A robot's wheel turns on this fixed axle, which also holds the hub motor's stator and lets its cable out. Positions are from the tyre's middle, inboard negative.

- Held from −86 to −60 in an upright slot 16 mm wide with a round top. A flat clamp closes it from below, 6.5 mm under the axis. An M16 × 1.5 nut goes on behind.
- Lip seal 20 mm bore, −56 to −49.
- Sealed bearings: 20 × 37 × 9 from −46 to −37, and 12 × 24 × 6 from 41 to 47. Their inner rings stand still.
- Stator and brake: bore 20 mm with a flat 8.5 mm from the axis, −22 to 40.
- A 7 mm cable runs from the top of the clamped length to the space just inboard of the stator, and no water may follow it.
- Loads: 500 N at the tyre's middle; 16 N m of motor torque.
- Outdoor use, 400 a year.

The clamped end decides the material. A 500 N jolt acts 60 mm from the arm's face: 30 N m. With bore, flat and cable slot cut away, the 16 mm section keeps about 155 mm³, so the stress is near 190 MPa. That is too much for aluminium under repeated load, so I use quenched and tempered 42CrMo4, nickel-plated against rust.

It is turned from both ends, then milled. A 25 mm collar from −37 to −22 parts the bearing from the stator. Two flats, 6.5 and 8.5 mm from the axis, take the motor's torque at clamp and stator.

The last 0.5 mm before the small bearing, from 40.5 to 41, is turned down to 15 mm, so that the shoulder touches only the inner ring, which is about 16 mm across. If the 20 mm seat ran on to the bearing, it would still be 19 mm across at its chamfer. It would then stand 1.5 mm past the ring all round, close in front of a seal that turns with the wheel, and could rub it. The seat's 0.5 mm chamfer starts at 40, where the brake ends.

A 9 mm blind bore carries the cable. It opens upward through two slots 8 mm wide, one in the clamped length and one beside the stator. Between them, from −62 to −41, the bore stays closed all round, and there a rubber bush can seal the cable.

The model, in CadQuery:

```python
"""Axle. z runs outboard along its axis from the tyre's middle, and x points down."""

import math
import cadquery as cq

LEAD_IN = 0.5
STACK = (-22, 14)
BRAKE_END = 40
INNER_BEARING_Z = -46
OUTER_BEARING_Z = 41
AXLE_D, AXLE_SEAT, AXLE_BORE, AXLE_END, AXLE_FLAT, SEAT_FLAT = 16, 20, 9, -98, 6.5, 8.5
AXLE_SLOTS = [(-81, -62), (-41, -23)]
AXLE_SLOT_W = 8
ARM_BACK = -86
ARM_FACE = -60

# Both bearing seats are j5, as the inner rings stand still and the outer ones are tight
# A step of 15 before the outer bearing touches its inner ring only, clear of the turning seal
r, collar = AXLE_SEAT / 2, INNER_BEARING_Z + 9
profile = [
    (AXLE_BORE / 2, AXLE_END),
    (AXLE_D / 2 - 1, AXLE_END),
    (AXLE_D / 2, AXLE_END + 1),
    (AXLE_D / 2, ARM_FACE),
    (r - 0.8, ARM_FACE),
    (r, ARM_FACE + 0.8),
    (r, collar),
    (12.5, collar),
    (12.5, STACK[0]),
    (r, STACK[0]),
    (r, BRAKE_END + 0.5 - LEAD_IN),
    (r - LEAD_IN, BRAKE_END + 0.5),
    (7.5, BRAKE_END + 0.5),
    (7.5, OUTER_BEARING_Z),
    (6, OUTER_BEARING_Z),
    (6, OUTER_BEARING_Z + 6 - LEAD_IN),
    (6 - LEAD_IN, OUTER_BEARING_Z + 6),
    (0, OUTER_BEARING_Z + 6),
    (0, AXLE_SLOTS[1][1] + AXLE_BORE / 2 * math.tan(math.radians(20))),
    (AXLE_BORE / 2, AXLE_SLOTS[1][1]),
]
axle = cq.Workplane("XZ").polyline(profile).close().revolve(360, (0, 0, 0), (0, 1, 0))

# flat for the clamp, then flat for stator and brake
for flat, start, end in [(AXLE_FLAT, ARM_BACK - 0.5, ARM_FACE), (SEAT_FLAT, STACK[0], OUTER_BEARING_Z)]:
    axle = axle.cut(
        cq.Workplane("XY", origin=(flat, 0, start)).box(r, 2 * r, end - start, centered=(False, True, False))
    )

for start, end in AXLE_SLOTS:
    axle = axle.cut(
        cq.Workplane("YZ").center(0, (start + end) / 2).slot2D(end - start, AXLE_SLOT_W, 90).extrude(-15)
    )

result = axle
```
